A short passage has to bridge two bodies of a reagent pump that are pulled apart for cleaning and pushed together again. One is a round block of 38 mm diameter; the other's flat face stands 0.2 mm off its side at the nearest. There each has a socket of 7 mm bore, 4 mm deep along its axis, with a 30° lead-in over the first 0.9 mm and a 4 mm hole in its floor; the sockets face each other, but may be a few hundredths out of line. The link carries purged liquid at up to 3.3 bar, sealed by one 5.5 x 1 mm O-ring in each socket. It meets strong acids, solvents and 121 °C steam, and 10,000 are needed yearly.

Since the two bodies come apart, the link is fixed to neither. It is a loose PTFE bush, turned from rod and trapped between the socket floors: 8 mm long in 8.2 mm of room.

At 6.9 mm across it has 0.05 mm of clearance all round, so it can tilt a little where the sockets are out of line.

Each O-ring groove is 1.3 mm wide with a 5.4 mm root. That leaves 0.8 mm for the 1 mm cord, a 20% squeeze. The grooves are centred 1.7 mm from the ends, so the rings bear on the straight part of the sockets, which reaches 3.1 mm out from the floor.

The bore is 3.5 mm and leaves 0.95 mm of wall under the grooves. Chamfers of 0.3 mm help the link into its sockets.

CAD program (OpenSCAD, mm):

```openscad
// Return link.

$fn = 96;

GLAND = 0.8;
GLAND_W = 1.3;
RETURN_D = 3.5;
LINK_D = 7;
LINK_SOCKET = 4;
LINK_SEAL = 1.7;
LINK_L = 2 * LINK_SOCKET;
LINK_SEALS = [LINK_SEAL, LINK_L - LINK_SEAL];
CHAMFER = 0.3;
EPS = 0.01;

// The ring that cuts a groove round a shaft, centred on z.
module neck_in(root, z, width) {
    translate([0, 0, z - width / 2])
        linear_extrude(width)
            difference() {
                circle(d = 2 * root);
                circle(d = root);
            }
}

// A shaft with both ends chamfered.
module shaft(d, l, chamfer) {
    hull() {
        cylinder(d = d - 2 * chamfer, h = l);
        translate([0, 0, chamfer])
            cylinder(d = d, h = l - 2 * chamfer);
    }
}

module link() {
    difference() {
        shaft(LINK_D - 0.1, LINK_L, CHAMFER);
        for (z = LINK_SEALS)
            neck_in(LINK_D - 2 * GLAND, z, GLAND_W);
        translate([0, 0, -EPS])
            cylinder(d = RETURN_D, h = LINK_L + 2 * EPS);
    }
}

link();
```
